Design the left half (y above 0) of a guard that turns with a robot's column. Origin: on the axis at the column's underside, x forward, z up.

The column's drum is 470 mm across and has M8 threads facing outward at 60°, 105° and 150° from x, at z = 13. A boss on the drum fills x = 200 to 270, y up to 60, up to z = 44. In front the column's shoulder overhangs, up to y = 40; its underside is at z = 100 where x = 290, and climbs forward. Below, a fixed stop plate reaches radius 286 from z = -70 to -6, and a fixed lug ends at z = -210. A cable bundle runs round the drum at radius 265, falling from z = 190 at x = -200 to z = 120 at x = 0. It comes out at a clamp at 62°, whose lower end is at z = 80.

Hide the stop and most of that bundle. It gets knocks and glue drips, and must come off sideways with the arm standing. 100 a year.

A half barrel 600 mm across with a curved edge is too round for bent sheet at 100 a year, so it is sand-cast in A356 with 7 mm walls, which stand knocks.

Inside it keeps 7 mm from the stop plate. It reaches down to z = -190, 20 mm above the lug. The upper edge peaks near z = 190 at x = -125, to hide most of the cables, and falls to the front so that the clamp stands free above it. A bead, 4 mm proud, thickens that free edge.

A 7 mm web stiffens the barrel and stops 3 mm short of the drum. Only three 20 mm square posts touch it. Countersunk M8 holes run through them from outside, so three flush screws free the half. The web is notched round the drum's boss with 4 mm to spare. The half ends 1.5 mm from the middle plane, which leaves room for cast edges to vary.

The part in build123d (millimetres):

```python
"""Left shroud."""

import math
from dataclasses import dataclass
from functools import cache
from build123d import *

@dataclass(frozen=True)
class Facing:
    """A milled face or pocket: all metal inside the outline goes, from the plane up to `high`; a round boss of diameter `keep` stays."""
    plane: Plane
    outline: list  # circles (x, y, r), anticlockwise, with a band stretched round them
    high: float = 10
    keep: float = 0


@dataclass(frozen=True)
class Seat:
    """A bored seat under the plane, with a lead-in chamfer."""
    plane: Plane
    d: float
    depth: float
    cored: float = 0
    lead: float = 0.5


@dataclass(frozen=True)
class PinSlot:
    """A short slot under the plane, whose flanks fit a dowel."""
    plane: Plane
    outline: list
    depth: float


@dataclass(frozen=True)
class Undercut:
    """A ring cut from the side, under the plane: a circlip groove, or the back of a flange."""
    plane: Plane
    inner: float
    outer: float
    width: float
    inside: bool = False


@dataclass(frozen=True)
class Track:
    """A curved groove about the plane's origin, between two radii and `half` degrees each way: all metal in it goes, from the plane up to `high`."""
    plane: Plane
    inner: float
    outer: float
    half: float
    high: float
    corner: float = 0


@dataclass(frozen=True)
class Splined:
    """The spline on a shaft's end, along z."""
    start: float
    end: float


@dataclass(frozen=True)
class Holes:
    """Drilled, countersunk, tapped or reamed holes under the plane; `sunk` is a counterbore's diameter and depth."""
    plane: Plane
    points: list
    d: float
    depth: float
    kind: str = "drill"
    blind: bool = False
    sunk: tuple = (0, 0)


def polar(r, angle):
    return r * math.cos(math.radians(angle)), r * math.sin(math.radians(angle))


def corners(x, y):
    return [(x, y), (-x, y), (-x, -y), (x, -y)]


def disc(d, x=0.0, y=0.0):
    return [(x, y, d / 2)]


def oblong(w, h, r):
    return [(x, y, r) for x, y in corners(w / 2 - r, h / 2 - r)]


def grown(outline, by):
    return [(x, y, r + by) for x, y, r in outline]


def up(x, y, z, turn=0.0):
    return Plane((x, y, z), (*polar(1, turn), 0), (0, 0, 1))


def near(x, y, z, turn=0.0):
    return Plane((x, y, z), (polar(1, turn)[0], 0, polar(1, turn)[1]), (0, 1, 0))


def radial(r, z, angle):
    return Plane((*polar(r, angle), z), (0, 0, 1), (*polar(1, angle), 0))


PITCH = {3: 0.5, 4: 0.7, 5: 0.8, 6: 1, 8: 1.25, 10: 1.5, 12: 1.75, 16: 1.5, 20: 2.5}  # M16 is the fine thread of ports and sockets
CLEAR = {3: 3.4, 4: 4.5, 5: 5.5, 6: 6.6, 8: 9, 10: 11, 12: 13.5, 20: 22}  # ISO 273 medium
CORE = {3: 2.5, 4: 3.3, 5: 4.2, 6: 5, 8: 6.8, 10: 8.5, 12: 10.2, 16: 14.5, 20: 17.5}
SINK = {5: 11.2, 8: 17.9}  # ISO 10642
CENTRE = [(0, 0)]
DRAFT = 1.5
SPLINE_D = 12
SPLINE_MODULE = 0.4
SPLINE_TEETH = 27
SPLINE_ANGLE = 25
SPLINE_TIP = round(SPLINE_MODULE * (SPLINE_TEETH + 2), 1)
SPLINE_ROOT = round(SPLINE_MODULE * (SPLINE_TEETH - 2.5), 1)
A2_Z = 345
DRUM_D = 470
DOG_EAR, DOG_EAR_H = [(235 + x, y, r) for x, y, r in oblong(70, 120, 15)], 44
SHROUD_TURNS, SHROUD_Z, SHROUD_SEAT, SHROUD_BOSS, SEAM = (60, 105, 150), 13, 299, 20, 3  # each half comes off sideways after three flush screws
SHROUD_RING, BEAD_H, BEAD_T = (DRUM_D + 6, 1, 8), 36, 4  # the ring's bore, underside and top; the bead runs along the upper edge
SHROUD_WALL = [(618, -188), (617, -176), (608, -160), (600, 0), (588, 200)]
SHROUD = [(602, -190), *SHROUD_WALL, (574, 200), (585, SHROUD_RING[2] + 2), (581, SHROUD_RING[2]), SHROUD_RING[::2], SHROUD_RING[:2], (580, SHROUD_RING[1]), (586, SHROUD_RING[1] - 3), (594, -160)]
SHROUD_EDGE = [(320, 14), (240, 18), (190, 28), (110, 92), (0, 158), (-125, 193), (-205, 166), (-270, 88), (-320, 20)]  # at the seam, from which edge and bead are drafted
SHROUD_CUTS = {side: [Holes(radial(SHROUD_SEAT, SHROUD_Z, side * angle), CENTRE, 8, SHROUD_SEAT - DRUM_D / 2 + 1, "sink") for angle in SHROUD_TURNS] for side in (1, -1)}


def hull(outline):
    """A sketch of the band that is stretched round the circles."""
    with BuildSketch() as sketch:
        if len(outline) == 1:
            with Locations(outline[0][:2]):
                Circle(outline[0][2])
        else:
            with BuildLine():
                for (x, y, r), (start, sweep), (nx, ny, nr) in zip(outline, wraps(outline), outline[1:] + outline[:1]):
                    CenterArc((x, y), r, start, sweep)
                    Line(Vector(x, y) + polar(r, start + sweep), Vector(nx, ny) + polar(nr, start + sweep))
            make_face()
    return sketch.sketch


def wraps(outline):
    """Where the band meets each circle, and how far it wraps it, in degrees."""
    normals = [math.degrees(math.atan2(b[1] - a[1], b[0] - a[0]) - math.acos((a[2] - b[2]) / math.dist(a[:2], b[:2]))) for a, b in zip(outline, outline[1:] + outline[:1])]
    return [(before, (after - before) % 360) for before, after in zip(normals[-1:] + normals, normals)]


def sector(r, start, sweep):
    with BuildSketch() as sketch:
        with BuildLine():
            arc = CenterArc((0, 0), r, start, sweep)
            Polyline(arc @ 1, (0, 0), arc @ 0)
        make_face()
    return sketch.sketch


def bow(inner, outer, half, corner=0.0):
    """A piece of a ring, `half` degrees each way from +x."""
    with BuildSketch() as sketch:
        add(sector(outer, -half, 2 * half))
        Circle(inner, mode=Mode.SUBTRACT)
        if corner:
            fillet(sketch.vertices(), corner)
    return sketch.sketch


@cache
def spline_section(root, tip, play=0.0):
    """Involute teeth between two diameters, one of them at +x."""
    pitch, angle, roll = SPLINE_MODULE * SPLINE_TEETH, math.radians(SPLINE_ANGLE), lambda a: math.tan(a) - a
    thick = SPLINE_MODULE * math.pi / 2 + play
    at = lambda d, k, side: polar(d / 2, 360 * k / SPLINE_TEETH + side * math.degrees(thick / pitch + roll(angle) - roll(math.acos(pitch * math.cos(angle) / d))))
    with BuildSketch() as sketch:
        with BuildLine():
            for k in range(SPLINE_TEETH):
                for side in (-1, 1):
                    ThreePointArc(*[at(d, k, side) for d in (root, (root + tip) / 2, tip)])
                RadiusArc(at(tip, k, -1), at(tip, k, 1), -tip / 2)
                RadiusArc(at(root, k, 1), at(root, k + 1, -1), -root / 2)
        make_face()
    return sketch.sketch


def pad(plane, outline, amount, taper=0.0, mode=Mode.ADD):
    extrude(plane * hull(outline), amount=abs(amount), dir=plane.z_dir * math.copysign(1, amount), taper=taper, mode=mode)


def cut(plane, outline, amount):
    pad(plane, outline, amount, mode=Mode.SUBTRACT)


def turn(profile, plane=Plane.XY, mode=Mode.ADD, blend=0.0):
    """Revolves a closed profile of (diameter, z) about the plane's normal."""
    with BuildSketch(Plane(plane.origin, plane.x_dir, -plane.y_dir)) as sketch:
        with BuildLine():
            Polyline([(d / 2, z) for d, z in profile], close=True)
        make_face()
        if blend:
            fillet([v for v in sketch.vertices() if v.X > 0], blend)
    revolve(sketch.sketch, Axis(plane.origin, plane.z_dir), mode=mode)


def solid(profile):
    return [(0, profile[0][1]), *profile, (0, profile[-1][1])]


def sleeve(outer, inner, z0, z1):
    return [(inner, z0), (outer, z0), (outer, z1), (inner, z1)]


def drilled(holes):
    """Diameter and depth of the drill."""
    if holes.kind == "tap":
        return CORE[holes.d], holes.depth + holes.blind * 2 * PITCH[holes.d]
    if holes.kind == "sink":
        return CLEAR[holes.d], holes.depth
    return (round(holes.d) - 0.2, holes.depth + holes.blind) if holes.kind == "ream" else (holes.d, holes.depth)


def machine(cuts):
    under = (Align.CENTER, Align.CENTER, Align.MAX)
    for c in cuts:
        if isinstance(c, Facing) and c.keep:
            turn(sleeve(2 * c.outline[0][2], c.keep, 0, c.high), c.plane, Mode.SUBTRACT)
        elif isinstance(c, Facing):
            cut(c.plane, c.outline, c.high)
        elif isinstance(c, Seat):
            turn(solid([(c.d, -c.depth), *([(c.d, -c.lead)] if c.lead else []), (c.d + 2 * c.lead, 0)]), c.plane, Mode.SUBTRACT)
        elif isinstance(c, PinSlot):
            cut(c.plane, c.outline, -c.depth)
        elif isinstance(c, Undercut):
            turn(sleeve(c.outer, c.inner - c.inside, -c.width, 0), c.plane, Mode.SUBTRACT)
        elif isinstance(c, Track):
            extrude(c.plane * bow(c.inner, c.outer, c.half, c.corner), c.high, mode=Mode.SUBTRACT)
        elif isinstance(c, Splined):
            extrude(up(0, 0, c.start) * (hull(disc(SPLINE_D + 1)) - spline_section(SPLINE_ROOT, SPLINE_TIP + 0.1)), c.end - c.start, dir=(0, 0, 1), mode=Mode.SUBTRACT)
        elif c.kind == "sink":
            for p in c.points:
                turn(solid([(CLEAR[c.d], -c.depth), (CLEAR[c.d], (CLEAR[c.d] - SINK[c.d]) / 2), (SINK[c.d] + 2, 1)]), Plane(c.plane.location * Pos(*p)), Mode.SUBTRACT)
        else:
            with Locations(*[c.plane.location * Pos(x, y) for x, y in c.points]):
                for d, depth in dict.fromkeys([(c.d, c.depth), *([drilled(c)] if c.blind else []), *([c.sunk] if c.sunk[0] else [])]):
                    Cylinder(d / 2, depth, align=under, mode=Mode.SUBTRACT)


@cache
def shroud_skin():
    """The left half."""
    with BuildSketch(Plane.XZ) as above:  # the edge dips under the shoulder
        with BuildLine():
            Spline(*SHROUD_EDGE)
            Polyline(SHROUD_EDGE[-1], (SHROUD_EDGE[-1][0], A2_Z), (SHROUD_EDGE[0][0], A2_Z), SHROUD_EDGE[0])
        make_face()
    with BuildPart() as skin:
        turn([(d + 2 * BEAD_T, z) for d, z in SHROUD_WALL] + [(d - 2, z) for d, z in SHROUD_WALL[::-1]])
        extrude(Pos(0, 0, -BEAD_H) * above.sketch, DRUM_D, dir=(0, *polar(1, DRAFT)), mode=Mode.INTERSECT)
        turn(SHROUD)
        for angle in SHROUD_TURNS:
            pad(radial(DRUM_D / 2, SHROUD_Z, angle), oblong(SHROUD_BOSS, SHROUD_BOSS, 4), SHROUD_SEAT - DRUM_D / 2 - 3)
        extrude(above.sketch, DRUM_D, dir=(0, *polar(1, -DRAFT)), mode=Mode.SUBTRACT)
        cut(Plane.XY, grown(DOG_EAR, 4), DOG_EAR_H)
        split(bisect_by=near(0, SEAM / 2, 0))
    return skin.part


with BuildPart() as part:
    add(shroud_skin())
    machine(SHROUD_CUTS[1])

result = part.part
```
